The outer skin of a submersible 25 kV class surge arrester must hold its own surface at earth potential, to IEEE 592, and take the pull of a lineman's stick. Datum: the crossing of the plug axis and the vertical leg axis.
- Insulation fills it: 70 mm across round the plug from 113 mm in front, narrowing to 67 mm at the datum, its back 35 mm behind; the leg is 65 to 71 mm, then 54 mm at the foot, ending 227 mm down.
- A steel core for the pulling eye is moulded in: a 5 mm plate with a flange 37.5 to 40 mm behind.
- The stick's hook is 12 mm thick and pulls 2.2 kN.
- A steel cup, 60 mm inside and 8 mm deep, seals on the foot.
- A drain wire is held by an M5 screw through a sleeve 8 mm across and 6 mm long.
- The insulation is injected through the skin from above; a conical plug closes that hole.
- It carries a label. 20,000 a year.

Semiconducting EPDM is injected round the eye's steel. Round plug and leg the wall is 2.5 mm, thin enough to strip off the leg's core.

The back wall is 7 mm, so the flange has 2.5 mm of screen on the insulation's side and 2 mm outside. The eye is 10 mm thick, which covers the 5 mm plate by 2.5 mm a side. Its D-shaped opening, 24 by 15.5 mm, clears the hook. An upright rib, 13 by 54 mm, covers the plate's foot.

The foot carries a bead 61.5 mm across, which the 60 mm cup squeezes by 0.75 mm a side. The drain tab is 7 mm thick for a 6 mm sleeve, so the screw presses the rubber by 1 mm and then stops on steel. Its 7.5 mm hole holds the 8 mm sleeve.

The port leans 18° and its bore widens at 20° a side, so its core draws straight up. The label sits in a panel 0.8 mm deep, which leaves 1.7 mm of wall.

CAD program (CadQuery, mm):

```python
"""Shield."""

from math import cos, radians, sin, sqrt, tan
import cadquery as cq

MOUTH_X, BACK_X = -130, 42
CUFF_R = 38
CUFF_L = 17
BARREL_R, BARREL_TAPER_X, BACK_R, BACK_EDGE = 37.5, -60, 34, 3
SHIELD_X = MOUTH_X + CUFF_L
WALL, BACK_WALL, BACK_COVE = 2.5, 7, 12
CROTCH_R, STEP_BLEND, EDGE_R = 5, 3, 0.8
PANEL_X, PANEL_L, PANEL_H, PANEL_CORNER, PANEL_DEPTH = -81, 39, 21, 5, 0.8
NECK_R, HIP_R, LEG_R, FOOT_R = 35, 38, 35, 29.5
HIP_TOP, HIP_BOTTOM, LEG_TOP, LEG_BOTTOM, FOOT_TOP, FOOT_END = -48, -76, -81, -153, -188, -227
SQUEEZE = 0.75  # the bead is drawn free: the steel cup presses it by this much a side
BEAD_H, BEAD_RAMP, FOOT_LEAD = 7, 2, 1.5  # end seal: a bead under the cap
EYE_END, EYE_T, EYE_H, EYE_TIP_H, EYE_SLOPE_L = 70, 10, 42, 26, 10
EYE_HOLE_X, EYE_HOLE_R = 51.5, 12
RIB_H, RIB_CORNER, UPRIGHT_RIB, CROSS_RIB = 6, 1.5, (13, 54), (52, 8)
CORE_T, CORE_COVER, CORE_FOOT_H = 2.5, 1, 50  # the eye's steel: two flanged leaves, back to back
FLANGE_X, FLANGE_R = BACK_X - BACK_WALL + WALL, 27  # a full wall of screen lies between flange and insulation
CORE_KEY_D, CORE_KEY_R, CORE_KEY_SPREAD = 6, 19, 80  # three holes in each flange, which the rubber keys through
JAW_W, JAW_Z, JAW_GRIP = 1.5, 8, 0.5  # four notches in the opening, where the mould grips the steel
PORT = cq.Location((8, 0, 0), (0, 18, 0))
PORT_D, PORT_ROOT, PORT_TOP, PORT_BLEND = 20.5, 26, 43.5, 1.5
PORT_BORE, PORT_CONE = 15, 20  # the bore's cone is wider than the port's lean, so that its core draws straight up
TAB_X, TAB_Z, TAB_R, TAB_T, TAB_SLOPE = -39, -174, 8, 7, 30
TAB_HOLE = 7.5
CAP_D = 62
CAP_T = 1


def corner(x, z):
    return cq.selectors.NearestToPointSelector((x, z, 0))


def elbow(wall=0):
    """Barrel and leg, blended at the crotch; with a wall, the room inside the shield."""
    back = BACK_X - (BACK_WALL if wall else 0)
    barrel_outline = (
        cq.Workplane("XY")
        .moveTo(back, BACK_R - wall)
        .lineTo(back, 0)
        .lineTo(SHIELD_X, 0)
        .lineTo(SHIELD_X, BARREL_R - wall)
        .lineTo(BARREL_TAPER_X, BARREL_R - wall)
        .tangentArcPoint((back, BACK_R - wall), relative=False)
        .close()
    )
    barrel = (
        cq.Sketch()
        .face(barrel_outline.val())
        .vertices(corner(back, BACK_R))
        .fillet(BACK_COVE if wall else BACK_EDGE)
    )
    leg_outline = (
        cq.Workplane("XY")
        .moveTo(NECK_R - wall, 0)
        .lineTo(0, 0)
        .lineTo(0, FOOT_END)
        .lineTo(FOOT_R - wall, FOOT_END)
        .lineTo(FOOT_R - wall, FOOT_TOP)
        .lineTo(LEG_R - wall, LEG_BOTTOM)
        .lineTo(LEG_R - wall, LEG_TOP + wall / 3)
        .lineTo(HIP_R - wall, HIP_BOTTOM + wall / 3)
        .lineTo(HIP_R - wall, HIP_TOP)
        .tangentArcPoint((NECK_R - wall, 0), relative=False)
        .close()
    )
    leg = (
        cq.Sketch()
        .face(leg_outline.val())
        .vertices(corner(HIP_R, HIP_BOTTOM) + corner(LEG_R - wall, LEG_TOP))
        .fillet(STEP_BLEND)
    )
    return (
        cq.Workplane("XZ")
        .placeSketch(barrel)
        .revolve(360, (0, 0, 0), (1, 0, 0))
        .union(cq.Workplane("XZ").placeSketch(leg).revolve(360, (0, 0, 0), (0, 1, 0)))
        .edges("%BSPLINE")
        .fillet(CROTCH_R + wall)
    )


def port_cone(start, end):
    """The port's bore between two places on its axis."""
    r0, r1 = (PORT_BORE / 2 - (PORT_TOP - z) * tan(radians(PORT_CONE)) for z in (start, end))
    return cq.Solid.makeCone(r0, r1, end - start, cq.Vector(0, 0, start)).moved(PORT)


def eye_opening(grow=0):
    """A plug in the shape of the eye's D-shaped opening."""
    r = EYE_HOLE_R + grow
    beyond_flat = cq.Workplane("XY", origin=(BACK_X + RIB_H - grow, 0, 0)).box(
        2 * r, 4 * CUFF_R, 4 * r, centered=(False, True, True)
    )
    return (
        cq.Workplane(cq.Plane((EYE_HOLE_X, -CUFF_R, 0), (-1, 0, 0), (0, 1, 0)))
        .circle(r)
        .extrude(2 * CUFF_R)
        .intersect(beyond_flat)
    )


def eye_outline(y):
    """The outline of the eye's plate, without its opening."""
    return (
        cq.Workplane("XZ", origin=(0, y, 0))
        .polyline([
            (BACK_X - 2, -EYE_H / 2), (EYE_END - EYE_SLOPE_L, -EYE_H / 2), (EYE_END, -EYE_TIP_H / 2),
            (EYE_END, EYE_TIP_H / 2), (EYE_END - EYE_SLOPE_L, EYE_H / 2), (BACK_X - 2, EYE_H / 2),
        ])
        .close()
    )


def eye_cores():
    """Both leaves of the eye's steel: their side view, cut to their section and to the round of the flanges."""
    foot = cq.Workplane("XY").box(
        BACK_X + RIB_H - CORE_COVER, 2 * CUFF_R, CORE_FOOT_H, centered=(False, True, True)
    )
    blade = (
        eye_outline(CUFF_R)
        .offset2D(-CORE_COVER)
        .extrude(2 * CUFF_R)
        .union(foot)
        .cut(eye_opening(CORE_COVER))
        .edges("|Y")
        .filter(lambda edge: edge.Center().x > BACK_X)
        .fillet(CORE_T / 2)
    )

    # the bend, inside and outside
    bend_r = 2 * CORE_T
    bend_x, inner_x = FLANGE_X + bend_r, FLANGE_X + CORE_T
    bend_mid = bend_r * (1 - sqrt(0.5))
    section = (
        cq.Workplane("XY", origin=(0, 0, -CUFF_R))
        .moveTo(FLANGE_X, CUFF_R)
        .lineTo(FLANGE_X, bend_r)
        .threePointArc((FLANGE_X + bend_mid, bend_mid), (bend_x, 0))
        .threePointArc((FLANGE_X + bend_mid, -bend_mid), (FLANGE_X, -bend_r))
        .lineTo(FLANGE_X, -CUFF_R)
        .lineTo(inner_x, -CUFF_R)
        .lineTo(inner_x, -bend_r)
        .tangentArcPoint((bend_x, -CORE_T), relative=False)
        .lineTo(EYE_END, -CORE_T)
        .lineTo(EYE_END, CORE_T)
        .lineTo(bend_x, CORE_T)
        .tangentArcPoint((inner_x, bend_r), relative=False)
        .lineTo(inner_x, CUFF_R)
        .close()
        .extrude(2 * CUFF_R)
    )

    flange_round = cq.Workplane("ZY", origin=(EYE_END, 0, 0)).circle(FLANGE_R).extrude(EYE_END)
    keys = (
        cq.Workplane("YZ")
        .polarArray(CORE_KEY_R, -CORE_KEY_SPREAD / 2, CORE_KEY_SPREAD, 3)
        .circle(CORE_KEY_D / 2)
        .polarArray(CORE_KEY_R, 180 - CORE_KEY_SPREAD / 2, CORE_KEY_SPREAD, 3)
        .circle(CORE_KEY_D / 2)
        .extrude(BACK_X)
    )
    return blade.intersect(section).intersect(flange_round).cut(keys)


def shield_outside():
    """The shield as its mould's halves shape it."""
    bead_r, tab_root = CAP_D / 2 - CAP_T + SQUEEZE, FOOT_R - WALL

    upright_rib, cross_rib = (
        cq.Workplane("YZ", origin=(BACK_X, 0, 0))
        .rect(*size)
        .extrude(RIB_H)
        .edges("|X")
        .fillet(RIB_CORNER)
        for size in (UPRIGHT_RIB, CROSS_RIB)
    )
    ribs = upright_rib.union(cross_rib).faces(">X").edges().fillet(EDGE_R)

    eye = (
        eye_outline(EYE_T / 2)
        .extrude(EYE_T)
        .cut(eye_opening())
        .faces("|Y")
        .edges()
        .fillet(EDGE_R)
    )

    slope = radians(TAB_SLOPE)
    tab = (
        cq.Workplane("XZ", origin=(0, TAB_T / 2, 0))
        .moveTo(TAB_X, TAB_Z - TAB_R)
        .lineTo(-tab_root, TAB_Z - TAB_R)
        .lineTo(-tab_root, LEG_BOTTOM)
        .lineTo(1 - LEG_R, LEG_BOTTOM)
        .lineTo(TAB_X - TAB_R * cos(slope), TAB_Z + TAB_R * sin(slope))
        .threePointArc((TAB_X - TAB_R, TAB_Z), (TAB_X, TAB_Z - TAB_R))
        .close()
        .extrude(TAB_T)
        .faces("|Y")
        .edges()
        .fillet(EDGE_R)
    )
    tab = tab.cut(
        cq.Workplane("XZ", origin=(TAB_X, TAB_T, TAB_Z)).circle(TAB_HOLE / 2).extrude(2 * TAB_T)
    )

    port = cq.Solid.makeCylinder(PORT_D / 2, PORT_TOP - PORT_ROOT, cq.Vector(0, 0, PORT_ROOT)).moved(PORT)

    bead = (
        cq.Workplane("XZ", origin=(0, 0, FOOT_END))
        .polyline([
            (0, FOOT_LEAD), (FOOT_R, FOOT_LEAD), (bead_r, FOOT_LEAD + BEAD_RAMP),
            (bead_r, BEAD_H - 1), (FOOT_R, BEAD_H), (0, BEAD_H),
        ])
        .close()
        .revolve(360, (0, 0, 0), (0, 1, 0))
    )

    # label panel, sunk evenly into the barrel
    panel = (
        cq.Workplane("XZ", origin=(PANEL_X, 0, 0))
        .rect(PANEL_L, PANEL_H)
        .extrude(CUFF_R)
        .edges("|Y")
        .fillet(PANEL_CORNER)
        .cut(
            cq.Workplane("YZ", origin=(PANEL_X - PANEL_L, 0, 0))
            .circle(BARREL_R - PANEL_DEPTH)
            .extrude(2 * PANEL_L)
        )
    )

    return (
        elbow()
        .edges("<Z")
        .chamfer(FOOT_LEAD)
        .union(ribs)
        .union(eye)
        .union(tab)
        .union(port)
        .edges("%BSPLINE")
        .filter(lambda edge: edge.Center().z > PORT_ROOT and edge.Center().x < BACK_X)
        .fillet(PORT_BLEND)
        .union(bead)
        .cut(panel)
    )


def eye_jaws():
    """Ribs on the mould's boss in the opening, which reach over the steel's edge."""
    return (
        cq.Workplane("XZ", origin=(EYE_HOLE_X, EYE_T, 0))
        .pushPoints([(0, -JAW_Z), (0, JAW_Z)])
        .rect(EYE_H, JAW_W)
        .extrude(2 * EYE_T)
        .intersect(eye_opening(CORE_COVER + JAW_GRIP))
    )


def make_shield():
    """Its origin is the eye's centre, so that the steel keeps its place in the mould as the rubber shrinks."""
    return (
        shield_outside()
        .cut(elbow(WALL))
        .cut(port_cone(PORT_ROOT, PORT_TOP))
        .cut(eye_jaws())
        .cut(eye_cores())
        .translate((-EYE_HOLE_X, 0, 0))
    )


result = make_shield()
```
